The wheel turns the drive nut of a hand-held dispenser at a quarter of the motor's speed.

- Pinion: PA6, 10 teeth, module 0.4, pressure angle 20°, profile shift +0.4, teeth thinned by 0.04 mm, 3.5 mm wide. Centres 10.0 mm apart.
- Total backlash about 0.08 mm.
- Nut: brass, with a knurled collar 8.0 mm across. 3.9 mm of the collar is free, up to a flange 9.4 mm across that sets the wheel's place.
- A bearing housing stands level with the collar's free end and must not be rubbed.
- Torque 16 mNm, up to 1,500 turns a minute, both ways.
- A circuit board lies 9.2 mm from the nut's axis.
- Light grease, 15 to 40 °C. Yearly need: 10,000.

A quarter of the speed from a 10-tooth pinion means 40 teeth of module 0.4. The pinion's shift of +0.4 is matched by -0.4 here, which keeps the centres at 10.0 mm. The teeth are thinned by 0.04 mm, so the pair has 0.08 mm of backlash.

The tips reach 16.4 mm across, which leaves 1 mm to the board. The tooth load is small: 16 mNm at 8 mm radius is 2 N.

I mould the wheel in acetal, which runs quietly against PA6 and needs little grease. It is a plain disc, 3.5 mm wide like the pinion. Pressed up to the nut's flange, it leaves 0.4 mm to the bearing housing.

The bore is 7.92 mm for the 8.0 mm collar, so the knurl bites into the plastic and carries the torque without key or glue. Between bore and tooth roots there are 3.4 mm of material to hold that press fit.

The model, in FreeCAD:

```python
"""Gear wheel."""

import FreeCAD as App
import Part
from FreeCAD import Vector
from math import acos, cos, pi, radians, sin, tan

MODULE = 0.4
WHEEL_TEETH = 40
SHIFT = 0.4
BACKLASH = 0.08
GEAR_WIDE = 3.5
COLLAR = (8, 5)


def gear_outline(teeth, shift):
    """Involute teeth of 20 degrees, the first on +x."""
    pitch, pressure = MODULE * teeth / 2, radians(20)
    base, root, tip = pitch * cos(pressure), pitch + MODULE * (shift - 1.25), pitch + MODULE * (shift + 0.9)

    def involute(a):
        return tan(a) - a

    def half(r):
        return (pi / 2 + 2 * shift * tan(pressure) - BACKLASH / 2 / MODULE) / teeth + involute(pressure) - involute(acos(min(base / r, 1)))

    def flank(k, side):
        points = []
        for r in (root, (root + tip) / 2, tip):
            a = 2 * pi * k / teeth + side * half(r)
            points.append(Vector(r * cos(a), r * sin(a), 0))
        return points

    lines = []
    for k in range(teeth):
        up, down = flank(k, -1), flank(k, 1)
        lines += [
            Part.Arc(*up).toShape(),
            Part.LineSegment(up[2], down[2]).toShape(),
            Part.Arc(*down[::-1]).toShape(),
            Part.LineSegment(down[0], flank((k + 1) % teeth, -1)[0]).toShape(),
        ]
    return Part.Face(Part.Wire(lines))


wheel = gear_outline(WHEEL_TEETH, -SHIFT).extrude(Vector(0, 0, GEAR_WIDE))
wheel = wheel.cut(Part.makeCylinder(COLLAR[0] / 2 - 0.04, GEAR_WIDE + 2, Vector(0, 0, -1)))

result = wheel
Part.show(result)
```
